The user centres a telescope's view with two of these, each pushing radially on a sprung tail inside the tube. Radii are from the tube's axis.

The tail's surface is at 11 mm in mid-setting and presses back with about 18 N; the screw must move it 0.3 mm each way and stop positively at both ends. The wall has an M4 × 0.5 thread from 13.4 to 16.2 mm, then a 6.5 mm bore to the outside at 19 mm. Inside, a flat at 13.4 mm can stop a DIN 6799 clip for a 2.3 mm groove, 0.6 mm thick, which is fitted after the screw. A 5 × 1 mm O-ring must seal the bore against water jets. Rubber with a 7 mm hole surrounds the outer end, which may reach 23 mm. It is turned with a pocket key, and 12,000 are needed a year.

Both stops follow from the tip. With the tip at 11 mm, the head's shoulder, 5.5 mm up, stands at 16.5 mm, 0.3 mm above the bore's floor. The clip's groove ends 2.1 mm up, at 13.1 mm, 0.3 mm below the flat. The clip has 0.05 mm of play in this 0.65 mm groove, so the screw stops after 0.35 mm on its way out. With a 0.5 mm pitch that is 0.6 of a turn in and 0.7 out.

The end that carries the clip is only 3.3 mm thick, so it passes through the M4 thread from outside. The 6.4 mm head has a groove 5 mm across at its bottom. This leaves the O-ring 0.75 mm, a 25 per cent squeeze, which seals and also keeps the screw from creeping.

The key is a 3 mm hexagon, broached 2.3 mm deep, its pilot hole ending level with the O-ring groove. The screw is 10.4 mm long, turned from 42CrMo4, tumbled and blackened. Steel suits the fine thread, the small clip groove and the socket, which all take the force of the user's key.

The model, in CadQuery:

```python
"""Alignment screw. Z runs outward from its tip, which stands 11 mm from the tube's axis in mid-setting."""

import math

import cadquery as cq

SEAL_W = 1.5
SEAL_DEPTH = 0.75
RELIEF_W = 1.1
SLIDE = 0.1
EDGE = 0.4
FINER = 0.5
CELL_ROOM = 26.6
ADJUST_D = 4
ADJUST_BORE = 6.5
ADJUST_FLOOR = 16.2
ADJUST = 0.3
TAIL_D = 22
ADJUSTER_L, HEAD_D, HEAD_Z, SOCKET, TIP_D = 10.4, ADJUST_BORE - SLIDE, ADJUST_FLOOR + ADJUST - TAIL_D / 2, (3, 2.3), 3.3
CLIP_SLOT = 0.65
CLIP_SEAT = CELL_ROOM / 2 + 0.1
CLIP_GROOVE = (2.3, CLIP_SEAT - ADJUST - CLIP_SLOT - TAIL_D / 2, CLIP_SLOT)
ADJUSTER_GROOVES = [CLIP_GROOVE, (3.3, HEAD_Z - RELIEF_W, RELIEF_W), (ADJUST_BORE - 2 * SEAL_DEPTH, HEAD_Z + 0.4, SEAL_W)]
ADJUSTER_THREAD = (ADJUST_D, FINER, sum(CLIP_GROOVE[1:]), ADJUSTER_GROOVES[1][1])
ADJUSTER_OUT = [(TIP_D - 0.3, 0), (TIP_D, 0.15), (TIP_D, ADJUSTER_THREAD[2]), (ADJUST_D, ADJUSTER_THREAD[2] + 0.35), (ADJUST_D, HEAD_Z), (HEAD_D, HEAD_Z),
                (HEAD_D, ADJUSTER_L - EDGE), (HEAD_D - 2 * EDGE, ADJUSTER_L)]


def turned(outside):
    """A solid piece turned about Z, from its diameters and heights."""
    corners = [(0, outside[0][1]), *[(d / 2, z) for d, z in outside], (0, outside[-1][1])]
    return cq.Workplane("XZ").polyline(corners).close().revolve(360, (0, 0, 0), (0, 1, 0))


def outer_groove(d, z, w):
    return cq.Workplane("XY", origin=(0, 0, z)).circle(d / 2 + 5).circle(d / 2).extrude(w)


def pilot(af, depth):
    """Diameter and depth of the hole that a hex socket is broached in."""
    return af + 0.05, depth + 0.7


def broached(af, depth):
    """A hex socket with its pilot hole, down from z = 0."""
    pilot_d, pilot_depth = pilot(af, depth)
    r = af / 2 / math.cos(math.pi / 6)
    corners = [(r * math.cos(i * math.pi / 3), r * math.sin(i * math.pi / 3)) for i in range(6)]
    hexagon = cq.Workplane("XY").polyline(corners).close().extrude(-depth)
    return hexagon.union(cq.Workplane("XY").circle(pilot_d / 2).extrude(-pilot_depth))


result = turned(ADJUSTER_OUT)
for groove in ADJUSTER_GROOVES:
    result = result.cut(outer_groove(*groove))
result = result.cut(broached(*SOCKET).translate((0, 0, ADJUSTER_L)))
```
